- One of two elastic sheets that enclose the oil in a soft electrostatic muscle. It insulates, holds the load and pulls it back up.
- Sizes are in the mounted, stretched state, from the point midway between the clamps.
- Clamp screws: M4, ten at 15 mm pitch in each of two rows, at y = ±45. In use the rows move between 80 and 126 mm apart. The clamp strips are 14 mm tall.
- Oil area: 65 mm high, 64 mm wide at mid-height and 88 mm at top and bottom. It needs a bonded seam of at least 8 mm at the sides.
- A gel contact pad, 16 × 12 mm, lies on the sheet at x = 35, y = 57.
- Pull: 3.4 N at rest, 5 N at peak, about two cycles a second.
- Up to 14.5 kV across two such sheets and 0.3 mm of oil, measured slack.
- Forty a year.

The sheet has to stretch far under 3.4 N and still insulate, so it is very soft silicone, Shore 00-30. It is cast as 0.5 mm film and laser-cut slack, as a plain blank 60 mm wide and 48 mm long between the clamps. At 60 × 0.5 = 30 mm² the rest load is about 115 kPa.

The clamps spread the blank to 148 mm, about 2.5 times, and it thins to about 0.22 mm. The waist is not cut: the free edges draw in to 84 mm by themselves. That leaves 10 mm beside the oil for the seam.

Above the upper row the margin is 20 mm, because the contact pad reaches 18 mm above the screws. Below the lower row 12 mm is enough to fill the clamp. The holes are 4.5 mm when mounted.

Field strength and fatigue life have to be tested on finished muscles.

The model, in FreeCAD:

```python
"""Shell sheet."""

import math

import FreeCAD as App
import Part
from FreeCAD import Vector

CAST_SHELL = 0.5
THINNING = 2.3  # of a whole sheet
SHELL_T = CAST_SHELL / THINNING
MUSCLE_W = 148
WAIST_W = 84
WAIST_R = 40
ROW_GAP = 90  # between the screw rows, as drawn; 97 with the load at rest
GRIP = 4  # of straight edge beyond each row
TOP_MARGIN = 20
LOW_MARGIN = 12
TOP_HORN = (50, 3)  # from the middle, and above the margin
LOW_HORN = (57, 1.5)
HORN_BASE = 6
MARGIN_SAG = 1
ROW = (15, 10)
SCREW_HOLE = 4.5


def row_x(row):
    pitch, count = row
    return [pitch * (k - (count - 1) / 2) for k in range(count)]


def sagitta_arc(start, end, sagitta):
    """An arc that bulges to the left of its chord, or to the right if sagitta is negative."""
    chord = end - start
    bulge = Vector(-chord.y, chord.x, 0).normalize() * sagitta
    return Part.Arc(start, (start + end) * 0.5 + bulge, end).toShape()


def muscle_face(row):
    """The waisted outline with its two margins and screw holes; row is the upper one."""
    edge = ROW_GAP / 2
    z = -SHELL_T / 2
    waist_y = math.sqrt(WAIST_R**2 - (WAIST_W / 2 + WAIST_R - MUSCLE_W / 2) ** 2)
    edges = []
    for side in (1, -1):
        x = side * MUSCLE_W / 2
        low, high = Vector(x, -waist_y, z), Vector(x, waist_y, z)
        edges += [
            Part.LineSegment(Vector(x, -edge - GRIP, z), low).toShape(),
            Part.Arc(low, Vector(side * WAIST_W / 2, 0, z), high).toShape(),
            Part.LineSegment(high, Vector(x, edge + GRIP, z)).toShape(),
        ]
    for way, margin, (horn_x, horn_h) in ((1, TOP_MARGIN, TOP_HORN), (-1, LOW_MARGIN, LOW_HORN)):
        root = Vector(MUSCLE_W / 2, way * (edge + GRIP), z)
        horn = Vector(horn_x, way * (edge + margin + horn_h), z)
        far_root = Vector(-root.x, root.y, z)
        far_horn = Vector(-horn.x, horn.y, z)
        edges.append(sagitta_arc(root, horn, -way * MARGIN_SAG))
        edges += Part.makePolygon([
            horn,
            Vector(horn_x - HORN_BASE, way * (edge + margin), z),
            Vector(HORN_BASE - horn_x, way * (edge + margin), z),
            far_horn,
        ]).Edges
        edges.append(sagitta_arc(far_horn, far_root, -way * MARGIN_SAG))
    outline = Part.Face(Part.Wire(Part.sortEdges(edges)[0]))
    centres = [(x, edge) for x in row_x(row)] + [(x, -edge) for x in row_x(ROW)]
    holes = [Part.Face(Part.Wire(Part.makeCircle(SCREW_HOLE / 2, Vector(x, y, z)))) for x, y in centres]
    return outline.cut(holes).Faces[0]


row = ROW

result = muscle_face(row).extrude(Vector(0, 0, SHELL_T))
Part.show(result)
```
